On the back of each sliding door leaf, near its meeting edge, sit two fittings of one design: a hand pull for people in the aisle and, higher up, the seat of a rubber buffer that stops the leaf. Datum: the leaf's meeting edge and its back face, in mm.

- Four tapped M5 holes in the back face, 12 from the edge, 16 and 48 above and below the middle. That face is only 22 wide.
- Buffer: 25 across, 40 long, M6 stud. Its axis is 15.5 behind the back face; it seats 28.5 from the edge and points away from it.
- The other leaf closes to 3 from the edge.
- Loads: 500 N along the buffer's axis; 250 N sideways from a hand.
- No sharp corners. Indoors.
- Four a door, so 4,000 a year.

One angle does both jobs: its foot takes the screws, and its leg is either gripped or takes the buffer's stud. It is S235, 3 thick, laser cut, bent once, tumbled and powder coated.

The leg's outer face stands 28.5 from the edge, where the buffer seats, and is 30 deep, enough for fingers and for the 25 mm buffer, whose rim runs 3 onto the bend. A 6.6 hole takes the stud; on the pull it stays empty. The leg's free corners are rounded by 10 for the hand.

The foot is weakest along its four screw holes. The blow bends it with 500 x 14 = 7,000 N mm. A length of 120 less four 5.5 holes leaves 98 mm, so the stress is 7,000 / (98 x 9 / 6) = 48 MPa, well under the 235 yield. A hand pulling with 250 N at the leg's tip gives about the same.

The model, in CadQuery:

```python
"""Inside pull. Angle on a leaf's meeting return: one is the pull inside the aisle, and one, well above the hand, carries the buffer."""

import cadquery as cq

THICK = 3
CLEAR = {3: 3.4, 4: 4.5, 5: 5.5, 6: 6.6}  # clearance holes
GAP = 3
RETURN_X = 12  # line of the screws in the meeting return
STROKE = 530  # to the buffer, well short of the rail's own stops
JAMB_X = (1200 - GAP) / 2
BUFFER_Y = 15.5
BUFFER_L = 40
BLADE_X, BLADE_H, BLADE_L, BLADE_SCREWS = JAMB_X - BUFFER_L - STROKE, 30, 120, (-48, -16, 16, 48)

blade = (
    cq.Workplane("XY")
    .polyline([
        (GAP / 2, 0),
        (BLADE_X, 0),
        (BLADE_X, BLADE_H),
        (BLADE_X - THICK, BLADE_H),
        (BLADE_X - THICK, THICK),
        (GAP / 2, THICK),
    ])
    .close()
    .extrude(BLADE_L / 2, both=True)
    .edges(cq.selectors.NearestToPointSelector((BLADE_X, 0, 0)))
    .fillet(2 * THICK)
    .edges(cq.selectors.NearestToPointSelector((BLADE_X - THICK, THICK, 0)))
    .fillet(THICK)
    .edges("|X and >Y")
    .fillet(10)
)

screws = (
    cq.Workplane("XZ")
    .pushPoints([(RETURN_X, z) for z in BLADE_SCREWS])
    .circle(CLEAR[5] / 2)
    .extrude(-THICK)
)
buffer_hole = (
    cq.Workplane("YZ", origin=(BLADE_X, BUFFER_Y, 0))
    .circle(CLEAR[6] / 2)
    .extrude(-THICK)
)

result = blade.cut(screws).cut(buffer_hole)
```
